A servo motor's encoder and its wiring need a hose-proof cover at the rear, over everything within 31.7 mm of the axis and up to 36.8 mm behind the joint face. It locates on the shield's 68 mm register, which is 5 mm high and carries an O-ring, and is held by M3 x 8 screws at (22.5, 36.5) and its quarter turns, inside an 80 mm square whose corners are cut back 13.5 mm for hex-key access. On top, a flat 39 mm above the axis takes a cable cap 34 mm wide that reaches from 9.5 to 39.5 mm behind the face, with four M3 screws entering 4.7 mm at 12 mm either side of centre, 21.5 and 31.5 mm behind the face; the leads' inner plugs, up to 11 x 6.4 mm, pass down under that cap, fitters must get the cover off in service, and 30,000 are made a year.

Die-cast A380 gives the cup, its flange and the cap's seat in one shot, and the volume pays for the die. The cup is 73 mm across with about 3 mm of wall, drafted 1° outside and 1.6° inside, and its room is 37 mm deep to clear the wiring.

The seat is milled flat for the cap's seal. A cored slot through it, at least 13 x 12 mm, passes the 11 x 6.4 mm plug. The four M3 holes beside it are blind, so no water can follow their threads inside.

The 68 mm bore starts with a lead-in that eases it over the O-ring. That ring also makes the cover stick, so two notches, 6 mm wide and 1 mm deep in the joint face, take a screwdriver.

The part in build123d (millimetres):

```python
"""Encoder cover. Die-cast cup over the encoder, with a flat seat on top for the cable cap."""

from math import radians, tan
from build123d import *

FRAME = 80
HALF = FRAME / 2
FLANGE_T = 8
HOUSING_L, REAR_T, COVER_L = 96, 7, 40
REAR_AT = FLANGE_T + HOUSING_L
COVER_AT = REAR_AT + REAR_T
NOTCH, NOTCH_BEVEL = 26.5, 3  # the corners are cut away for the heads of M6 mounting screws
COVER_SCREW = (22.5, 36.5)  # M3, once on each side
DRAFT, CORE_DRAFT = 1.5, 3
LEAD_IN, BREAK = 0.5, 0.3
CLEAR = {2.5: 2.9, 3: 3.4, 4: 4.5}
PITCH = {2.5: 0.45, 3: 0.5, 4: 0.7, 5: 0.8}
COVER_REGISTER_D = 68
REGISTER_L = 5
COVER_FLANGE_T, COVER_D, COVER_DRAFT = 3, 73, 1
COVER_ROOM_D, COVER_ROOM_DRAFT, COVER_END_T = 67.2, 1.6, 3
SEAT_W, SEAT_TOP, SEAT_FROM = 38, 39, 5
WIRE_SLOT_AT, WIRE_SLOT_L, WIRE_SLOT_W, WIRE_SLOT_R, WIRE_SLOT_DEPTH = 27.5, 13, 14, 3.5, 8
SEAT_THREAD_L, SEAT_RUN_OUT = 5.6, 0.9
PRY_W, PRY_DEPTH, PRY_R, PRY_ANGLES = 6, 1, 36, (45, 225)  # notches to lever the cover off its O-ring
CAP_AT = 120.5
CAP_SCREWS = [(x, y) for x in (12, 22) for y in (-12, 12)]
ON_AXIS = (Align.CENTER, Align.CENTER, Align.MIN)


def quarters(point):
    """A point and its three copies, a quarter turn apart."""
    x, y = point
    return [(x, y), (-y, x), (-x, -y), (y, -x)]


def slope(angle):
    return tan(radians(angle))


def section(points):
    """A half section (radius, z) to revolve about z."""
    with BuildSketch(Plane.XZ) as sketch:
        Polygon(*points, align=None)
    return sketch.sketch


def blind_hole(d, depth, thread=0):
    """Half section of a tapped hole in z = 0, going down: thread d, drilled deeper, with a 118 degree point."""
    core = (d - PITCH[d]) / 2
    return [(0, 0), (d / 2, 0), (d / 2, -thread), (core, -thread), (core, -depth), (0, -depth - core / slope(59))]


def tapped(d, thread, run_out):
    with BuildPart() as hole:
        revolve(section(blind_hole(d, thread + run_out, thread)), Axis.Z)
    return hole.part


def notched_square(inside_r=0, outside_r=0):
    """The outline that housing, rear shield and cover flange share."""
    corner = [(HALF, NOTCH), (NOTCH + NOTCH_BEVEL, NOTCH), (NOTCH, NOTCH + NOTCH_BEVEL), (NOTCH, HALF)]
    with BuildSketch() as outline:
        Polygon(*[quarters(p)[k] for k in range(4) for p in corner], align=None)
        if inside_r:
            fillet([v for v in outline.vertices() if max(abs(v.X), abs(v.Y)) < HALF - 1], inside_r)
        if outside_r:
            fillet([v for v in outline.vertices() if max(abs(v.X), abs(v.Y)) > HALF - 0.01], outside_r)
    return outline.sketch


SEAT_SCREWS = [(y, CAP_AT - COVER_AT + x) for x, y in CAP_SCREWS]


def cover_room():
    """The hollow round the encoder."""
    length = COVER_L - COVER_END_T
    with BuildPart() as room:
        Cone(COVER_ROOM_D / 2, COVER_ROOM_D / 2 - length * slope(COVER_ROOM_DRAFT), length, align=ON_AXIS)
        fillet(room.faces().sort_by(Axis.Z)[-1].edges(), 1.5)
    return room.part


def wire_slot(over_seat):
    """The cored slot through the seat."""
    with BuildPart() as slot:
        with BuildSketch(Plane.XZ.offset(WIRE_SLOT_DEPTH - SEAT_TOP)):
            with Locations((0, WIRE_SLOT_AT)):
                RectangleRounded(WIRE_SLOT_W - 1, WIRE_SLOT_L - 1, WIRE_SLOT_R)
        extrude(amount=-WIRE_SLOT_DEPTH - over_seat, taper=-CORE_DRAFT)
    return slot.part


def cover_shell():
    """The cover as it leaves the die: flange, cup and the seat of the cable cap."""
    r, blend = COVER_D / 2, 1.2
    with BuildPart() as shell:
        with BuildSketch(Plane.XY.offset(COVER_FLANGE_T)) as cup:
            Circle(r)
            Rectangle(SEAT_W, HALF - COVER_FLANGE_T * slope(DRAFT), align=(Align.CENTER, Align.MIN))
            fillet([v for v in cup.vertices() if v.Y > 1], 1.5)
        extrude(amount=COVER_L - COVER_FLANGE_T, taper=COVER_DRAFT)
        fillet(shell.faces().sort_by(Axis.Z)[-1].edges(), 0.6)
        extrude(notched_square(4.5, 1.2), COVER_FLANGE_T, dir=(0, 0, 1), taper=DRAFT)
        with BuildSketch(Plane.XZ):  # the blend at the cup's foot
            with Locations((r - 0.5, COVER_FLANGE_T)):
                Rectangle(blend + 0.45, blend, align=Align.MIN)
            with Locations((r + blend - 0.05, COVER_FLANGE_T + blend)):
                Circle(blend, mode=Mode.SUBTRACT)
        revolve(axis=Axis.Z)
        add(cover_room(), mode=Mode.SUBTRACT)
        add(wire_slot(2), mode=Mode.SUBTRACT)
    return shell.part


COVER_BORE = [  # the register
    (COVER_REGISTER_D / 2 + LEAD_IN, 0), (COVER_REGISTER_D / 2, 2 * LEAD_IN),
    (COVER_REGISTER_D / 2, REGISTER_L + LEAD_IN), (COVER_REGISTER_D / 2 - 1, REGISTER_L + LEAD_IN + 1)]

with BuildPart() as cover:
    add(cover_shell())
    with Locations((0, SEAT_TOP, SEAT_FROM)):
        Box(FRAME, 2, COVER_L, align=(Align.CENTER, Align.MIN, Align.MIN), mode=Mode.SUBTRACT)
    revolve(section([(0, 0), *COVER_BORE, (0, COVER_BORE[-1][1])]), Axis.Z, mode=Mode.SUBTRACT)
    with Locations(*quarters(COVER_SCREW)):
        Cylinder(CLEAR[3] / 2, COVER_FLANGE_T, align=ON_AXIS, mode=Mode.SUBTRACT)
    with BuildSketch():  # pry notches
        with Locations(*[Rot(Z=angle) * Pos(X=PRY_R + PRY_W) for angle in PRY_ANGLES]):
            SlotOverall(2 * PRY_W, PRY_W)
    extrude(amount=PRY_DEPTH, mode=Mode.SUBTRACT)
    # The cap's threads
    with Locations(*[Pos(x, SEAT_TOP, z) * Rot(X=-90) for x, z in SEAT_SCREWS]):
        add(tapped(3, SEAT_THREAD_L, SEAT_RUN_OUT), mode=Mode.SUBTRACT)
        CounterSinkHole(3 / 2, 3 / 2 + BREAK, depth=2, counter_sink_angle=90)

result = cover.part
```
